The rail carries a finger-cord crossbar at its front and slides in a clamp to suit the length of the hand. Datum: the crossbar's M4 screw axis, at the rail's underside.

**Crossbar, below the rail:** its front edge is 12 mm ahead of the datum. It swivels about the screw and locks on 24 face teeth, 20.8 mm outside, 10 inside, 2.2 high at the rim before 0.3 is cut off their crests, with their pitch plane 1 mm above its top. A 7 mm pilot boss rises 4 mm above that top.

**Clamp:** an M4 screw passes through the rail and must be able to stand anywhere from 33 to 110 mm behind the datum. The jaw under the rail is 26.6 mm wide inside. It and the clamp's foot above the rail both reach 17 mm ahead of the screw.

**Load:** 70 N upward at the datum, at any setting.

**Number:** 100 a year.

With the clamp 110 mm back, the rail is a cantilever of 110 - 17 = 93 mm, and 70 N gives 6,510 N mm.

A bar 26 mm wide, less the 4.5 mm slot, and 8 mm thick has a section modulus of 21.5 × 8² / 6 = 229 mm³, so it sees 28 MPa. PLA printed flat, with beads along the bar, bears about 45. At 6 mm thick it would see 50 MPa and break. Thick top and bottom skins carry the bending.

The length is 132 mm. One slot, 110 mm between its end centres, serves both screws: its front end locates the crossbar's, and its rear end stops the slide before the rail can run out of the clamp.

The teeth are sunk into the underside, but at the rim their crests stand 0.4 mm proud of it, so the rail is printed with its top face down. They stand half a pitch round from the crossbar's. The flats stay 0.6 mm apart, so the teeth alone bear. A 7.3 mm seat centres the pilot boss.

The model, in FreeCAD:

```python
"""Rail. x = 0 at its front end, 12 mm ahead of the datum (the crossbar's screw is at x = -12); z = 0 at its underside."""

import FreeCAD as App
import Part
from FreeCAD import Vector
from math import cos, radians, tan

CLEAR = 4.5
LEAD_IN = 0.5
PLAY = 0.3
TEETH, TOOTH_H, TOOTH_IN, TOOTH_ROOT, CREST = 24, 2.2, 5, 1, 0.3
TOOTH_STEP = 360 / TEETH
BAR_T = 7
BAR_X = -12
RAIL_L, RAIL_W, RAIL_T, RAIL_SLOT_END = 132, 26, 8, -122
BAR_GAP = 0.6  # rail and crossbar bear on their teeth alone
RAIL_Z = BAR_T + BAR_GAP
BAR_TEETH_Z = BAR_T + TOOTH_ROOT
PILOT_D = 7
PILOT_H = 4
BAR_TEETH_R = 10.4
ORIGIN, X_AXIS, Z_AXIS = Vector(0, 0, 0), Vector(1, 0, 0), Vector(0, 0, 1)


def rosette(radius):
    """A ring of face teeth, pitch plane at z = 0, one tooth on x. Their flanks meet on the axis, so two rings mesh all over."""
    rise = TOOTH_H / 2 / radius
    flank = tan(radians(TOOTH_STEP / 2)) / (rise * (1 + 1 / cos(radians(TOOTH_STEP / 2))))
    reach, deep = radius + 1, TOOTH_H + 0.6
    top = reach * rise
    profile = Part.makePolygon([
        Vector(reach, -flank * deep, top - deep),
        Vector(reach, flank * deep, top - deep),
        Vector(reach, flank * CREST, top - CREST),
        Vector(reach, -flank * CREST, top - CREST),
        Vector(reach, -flank * deep, top - deep),
    ])
    tooth = Part.Face(profile).extrude(Vector(-1, 0, -rise) * (reach - TOOTH_IN + 1))
    teeth = [tooth.rotated(ORIGIN, Z_AXIS, i * TOOTH_STEP) for i in range(TEETH)]
    ring = teeth[0].multiFuse(teeth[1:]).removeSplitter()
    ring = ring.common(Part.makeCylinder(radius, 2 * TOOTH_H, Vector(0, 0, -TOOTH_ROOT - CREST)))
    ring = ring.cut(Part.makeCylinder(TOOTH_IN, 4 * TOOTH_H, Vector(0, 0, -2 * TOOTH_H)))
    return ring.removeSplitter()


rail = Part.makeBox(RAIL_L, RAIL_W, RAIL_T, Vector(-RAIL_L, -RAIL_W / 2, 0))
rail = rail.makeChamfer(LEAD_IN, rail.Edges)

# teeth of the swivel, and the seat of the crossbar's pilot
seat = Vector(BAR_X, 0, BAR_TEETH_Z - RAIL_Z)
rail = rail.cut(Part.makeCylinder(BAR_TEETH_R + PLAY, 2 * TOOTH_ROOT, seat - Vector(0, 0, TOOTH_ROOT)))
ring = rosette(BAR_TEETH_R).rotated(ORIGIN, Z_AXIS, TOOTH_STEP / 2)
ring = ring.rotated(ORIGIN, X_AXIS, 180).translated(seat)
rail = rail.fuse(ring).removeSplitter()
rail = rail.cut(Part.makeCylinder((PILOT_D + PLAY) / 2, PILOT_H - TOOTH_ROOT + PLAY, seat))

r = CLEAR / 2
slot = Part.Wire([
    Part.LineSegment(Vector(RAIL_SLOT_END, -r, -RAIL_T), Vector(BAR_X, -r, -RAIL_T)).toShape(),
    Part.Arc(Vector(BAR_X, -r, -RAIL_T), Vector(BAR_X + r, 0, -RAIL_T), Vector(BAR_X, r, -RAIL_T)).toShape(),
    Part.LineSegment(Vector(BAR_X, r, -RAIL_T), Vector(RAIL_SLOT_END, r, -RAIL_T)).toShape(),
    Part.Arc(Vector(RAIL_SLOT_END, r, -RAIL_T), Vector(RAIL_SLOT_END - r, 0, -RAIL_T), Vector(RAIL_SLOT_END, -r, -RAIL_T)).toShape(),
])
rail = rail.cut(Part.Face(slot).extrude(Vector(0, 0, 2 * RAIL_T)))

result = rail.removeSplitter()
Part.show(result)
```
